- Datum: centre of the plate's upper face.
- It closes the top of a lifting column and is the seat of a robot arm.
- Arm above: cast foot 216 mm square, four M16 screws on a 170 mm square, each reaching 23 mm below the foot. Two 8 mm dowels at y = ±88 set its direction.
- Column below: box section 190.5 mm square.
- A thrust tube in the column pushes the plate up. It has six M8 threads on a 65 mm circle, at −22.5, 22.5, 67.5, 157.5, 202.5 and 247.5°, and its screws are put in from above. The arm's foot is hollow over a 132 mm circle.
- Load: 2.24 kN m peak from the arm, 11 kN peak thrust.
- One per station, 150 a year.

This plate joins arm, column and thrust tube. All its screws go in from above, so every hole is made from its upper face. It is milled from S235, which welds to the column.

The M16 screws set the thickness. They reach 23 mm down, and 28 mm of plate holds all of that in thread. The arm's peak moment over the 170 mm pitch is 13 kN, or 6.6 kN for each of two screws. When the arm turns over a corner, one screw takes the most: 2.24 kN m over the 240 mm diagonal is 9.3 kN.

The plate is 216 mm square like the arm's foot, so it stands nearly 13 mm beyond the column all round and leaves a ledge for the weld. Its corners are rounded to 14 mm.

Two dowel holes are reamed to 7.98 mm, 12 mm deep, for a press fit. The six holes for the thrust tube are plain 9 mm clearance. That lets the tube settle in line with its screw before it is tightened. Their screw heads stand inside the hollow foot.

The part in OpenSCAD (millimetres):

```openscad
// Top plate. The origin is the centre of its lower face; the brief's datum, the upper face, is at z = 28.

$fn = 96;

TOP_PLATE = 216;
TOP_THICK = 28;
ARM_BOLTS = 170;
ARM_DOWEL_Y = 88;
NUT_CIRCLE = 65;
NUT_TURN = 22.5;
NUT_ANGLES = [-45, 0, 45, 135, 180, 225];  // the thrust tube's screws; NUT_TURN is added to each angle

CORNER_R = 14;
ARM_BOLT_D = 16;    // M16, tapped through
NUT_BOLT_D = 9;     // clearance for M8
ARM_DOWEL_D = 7.98; // reamed
ARM_DOWEL_DEPTH = 12;
eps = 0.2;

// A block centred on x and y, standing on z = 0, with upright edges of radius r.
module block(x, y, z, r) {
    linear_extrude(z)
        offset(r) offset(delta = -r)
            square([x, y], center = true);
}

module through(d) {
    translate([0, 0, -eps])
        cylinder(d = d, h = TOP_THICK + 2 * eps);
}

// A blind hole down from the upper face, with a 118 degree drill point below its depth.
module reamed(d, depth) {
    point = d / 2 / tan(59);
    translate([0, 0, TOP_THICK])
        rotate_extrude()
            polygon([[0, eps], [d / 2, eps], [d / 2, -depth], [0, -depth - point]]);
}

difference() {
    block(TOP_PLATE, TOP_PLATE, TOP_THICK, CORNER_R);

    for (u = [-1, 1], v = [-1, 1])
        translate([u * ARM_BOLTS / 2, v * ARM_BOLTS / 2, 0])
            through(ARM_BOLT_D);

    for (a = NUT_ANGLES)
        rotate([0, 0, a + NUT_TURN])
            translate([NUT_CIRCLE / 2, 0, 0])
                through(NUT_BOLT_D);

    for (s = [-1, 1])
        translate([0, s * ARM_DOWEL_Y, 0])
            reamed(ARM_DOWEL_D, ARM_DOWEL_DEPTH);
}
```
